We need the single leg that sweeps forward from the right side of a toy centipede's head. Take the floor under the drive axle as datum, x forward, y left, z up, in mm.

The leg leaves through a round hole, 3.8 across, on the split between two head shells. The hole's axis runs across the toy at x -25, z 9, and the wall's outside is at about y -15.5. Inside, a 1.4 peg stands upright at (-22.6, -10.9), between two flat faces at z 8.4 and z 9.75 that close when the head is screwed together. Farther forward the head's side bulges out, to y -22.7 at x -3, and the leg should stay outside it.

Children will tread on the leg and dangle the whole toy from it, 0.94 N. It must not scratch or stab. 100,000 a year.

A leg that is trodden on should bend, so it is injection moulded in thermoplastic elastomer, which also leaves no hard point.

The root is 3.8 mm thick and fills the hole. Inside, a flat tab runs to an eye over the peg. The eye is 1.2 mm and stretches over the 1.4 mm peg. The tab is 1.5 mm thick in a gap of 1.35, so closing the shells squeezes it by 0.15 mm. No glue or screw is needed.

With the toy hanging from it, the eye's two sides, each 1 x 1.5 mm, see 0.94/3 = 0.3 MPa and the thin tip 0.94/1.5 = 0.6 MPa, which is little for this material.

Outside, the leg swings out to about y -27 to stay clear of the bulge, and tapers to a blunt tip 1.4 mm thick. Two ring grooves give it joints.

The part in build123d (millimetres):

```python
"""Right head leg."""

from build123d import *

SEAM = 9  # height of the hole's axis and of the tab's middle
STRAP_T = 1.5
PEG_PAD_D = 3.2
PEG_EYE_D = 1.2  # stretched over the peg
HEAD_LEG_X = -25  # the hole's axis
HEAD_LEG = [(HEAD_LEG_X, 12.9, SEAM, 1.9), (HEAD_LEG_X, 14.6, SEAM, 1.9), (HEAD_LEG_X, 16.4, SEAM, 1.9), (-24.1, 19.2, 8.9, 1.85), (-21.8, 22, 8.6, 1.75), (-18.4, 24.3, 8, 1.6), (-14.5, 25.7, 7.2, 1.4), (-10.8, 26.2, 6.4, 1.1), (-8, 26.2, 5.8, 0.7)]
HEAD_LEG_PEG = (-22.6, 10.9)


def limb(path):
    """A round, tapering limb through stations (x, y, z, radius), with a blunt tip."""
    points = [Vector(*p[:3]) for p in path]
    ways = [(points[min(k + 1, len(points) - 1)] - points[max(k - 1, 0)]).normalized() for k in range(len(points))]
    tip = path[-1][3]
    stations = [*zip(points, ways, (p[3] for p in path)), (points[-1] + ways[-1] * tip * 0.7, ways[-1], tip * 0.55)]
    return Solid.make_loft([Wire.make_circle(r, Plane(p, x_dir=Vector(0, 0, 1) - w * w.Z, z_dir=w)) for p, w, r in stations])


def ring_grooves(path, stations):
    """The fine grooves that joint a limb."""
    rings = []
    for k in stations:
        before, here, after = (Vector(*p[:3]) for p in path[k - 1:k + 2])
        way = (after - before).normalized()
        rings.append(Solid.make_torus(path[k][3] + 0.15, 0.3, Plane(here, x_dir=Vector(0, 0, 1).cross(way), z_dir=way)))
    return rings


def jointed(path, stations):
    return limb(path).cut(*ring_grooves(path, stations)) if stations else limb(path)


def make_left_head_leg():
    x, y = HEAD_LEG[0][:2]
    with BuildPart() as leg:
        with BuildSketch(Plane.XY.offset(SEAM)):  # a tab with an eye
            with Locations(HEAD_LEG_PEG):
                Circle(PEG_PAD_D / 2)
            Polygon((x - 1.2, y + 0.6), (x - 1.2, y - 0.8), (HEAD_LEG_PEG[0], HEAD_LEG_PEG[1] - 1.2), (HEAD_LEG_PEG[0], HEAD_LEG_PEG[1] + 1.2), (x + 1.2, y + 0.6), align=None)
            with Locations(HEAD_LEG_PEG):
                Circle(PEG_EYE_D / 2, mode=Mode.SUBTRACT)
        extrude(amount=STRAP_T / 2, both=True)
        add(jointed(HEAD_LEG, (5, 6)))
    return leg.part


with BuildPart() as leg:
    add(make_left_head_leg())
    mirror(about=Plane.XZ, mode=Mode.REPLACE)

result = leg.part
```
